Middle floor of a cord-hung platform, indoors, 20 a year. Positions are radius and angle from the central axis.

- 10 mm posts clamp it from both sides at 108.5 mm and 0, 120 and 240 degrees, round M5 rods.
- Six 15 mm stud passages: 47.5 mm, from 30 degrees in steps of 60.
- On the axis, a flanged bearing (13 mm, flange 15 × 1, 4 high overall) takes 3 N downward.
- Snap-in rocker switch, body 19 × 12.7, long side tangential: 86 mm at 120 degrees.
- Power lead with its plug, 11.2 mm across corners: 64 mm at 120 degrees.

The rest is given as outward/anticlockwise distances. Along 60 degrees: M3 bracket screws at 52.5/−63 and 52.5/−37; cable-tie holes at 56/42.4 and 56/53.6 for a battery connector underneath, whose mouth is 62.5 mm out. Along 300 degrees: cable-tie holes at 58.5/−18.5 and 50/61.

Loads are tiny and the holes are many, so this is a flat 3 mm acetal sheet, laser-cut in one pass. Only the bearing's seat needs better than a laser edge, so it is drilled and reamed afterwards.

That seat is 12.97 mm for a 13 mm bearing, a light press that acetal takes without cracking. The bearing's flange lies on the upper face, so the 3 N pushes it home rather than out. A small countersink leads it in.

The triangle's sides lie 62.5 mm from the axis, level with the battery connector's mouth, so the plug goes in from outside. The corners are rounded to 8 mm round the posts.

The switch opening is 19.2 × 12.9 mm, 0.2 over the body. A 13 mm hole passes the power lead with its plug already fitted. Bracket screws get 3.4 mm holes and cable ties 3 mm.

The part in CadQuery (millimetres):

```python
"""Middle plate."""

import math
import cadquery as cq

STATIONS, POSTS = (60, 180, 300), (0, 120, 240)
BREAK = 0.3
M3_FREE = 3.4
M5_FREE = 5.5
PLATE_T = 3
POST_R = 108.5
LOW_SIDE = 62.5
LOW_CORNER = 8
DOCK_R, DOCK_D = 47.5, 15  # the studs of the face come in here
TIE_HOLES, TIE_D = ((58.5, -18.5), (50, 61)), 3
RISER_R, RISER_D = 64, 13  # the power leads pass the middle plate with their plug
F695_D = 13
F695_SEAT = F695_D - 0.03
XT30 = (10.2, 5.2, 13, 8, 2, 5)  # the battery's connector
INLINE_V = 48
STRAP_U = 56
STRAP_T = 1
STRAP_HOLES = [(STRAP_U, INLINE_V + side * (XT30[0] + STRAP_T) / 2) for side in (1, -1)]
SWITCH_R = 86
ROCKER_HOLE = (12.9, 19.2)
STOP_AT = (61, -50)
ANGLE_SCREWS = ((-8.5, -13), (-8.5, 13))


def turned(angle, u, v):
    c, s = math.cos(math.radians(angle)), math.sin(math.radians(angle))
    return (u * c - v * s, u * s + v * c)


def star(radii, angles):
    return [turned(a, r, 0) for a in angles for r in radii]


POST_HOLES = [(p, M5_FREE) for p in star([POST_R], POSTS)]
DOCK_HOLES = [(p, DOCK_D) for p in star([DOCK_R], range(30, 360, 60))]
MIDDLE_HOLES = (POST_HOLES + DOCK_HOLES + [(turned(STATIONS[2], *p), TIE_D) for p in TIE_HOLES] + [(turned(POSTS[1], RISER_R, 0), RISER_D)]
                + [(turned(STATIONS[0], STOP_AT[0] + x, STOP_AT[1] + y), M3_FREE) for x, y in ANGLE_SCREWS] + [(turned(STATIONS[0], *p), TIE_D) for p in STRAP_HOLES])


part = cq.Workplane("XY").polygon(3, 4 * LOW_SIDE).extrude(PLATE_T).edges("|Z").fillet(LOW_CORNER)

for at, d in MIDDLE_HOLES:
    part = part.faces(">Z").workplane(origin=(0, 0, PLATE_T)).pushPoints([at]).hole(d)

part = (
    part.faces(">Z")
    .workplane(origin=(0, 0, PLATE_T))
    .cskHole(F695_SEAT, F695_D + 2 * BREAK, 90)  # bearing seat
)

rocker = (
    cq.Workplane("XY")
    .moveTo(SWITCH_R, 0)
    .rect(*ROCKER_HOLE)
    .extrude(PLATE_T)
    .rotate((0, 0, 0), (0, 0, 1), POSTS[1])
)

result = part.cut(rocker)
```
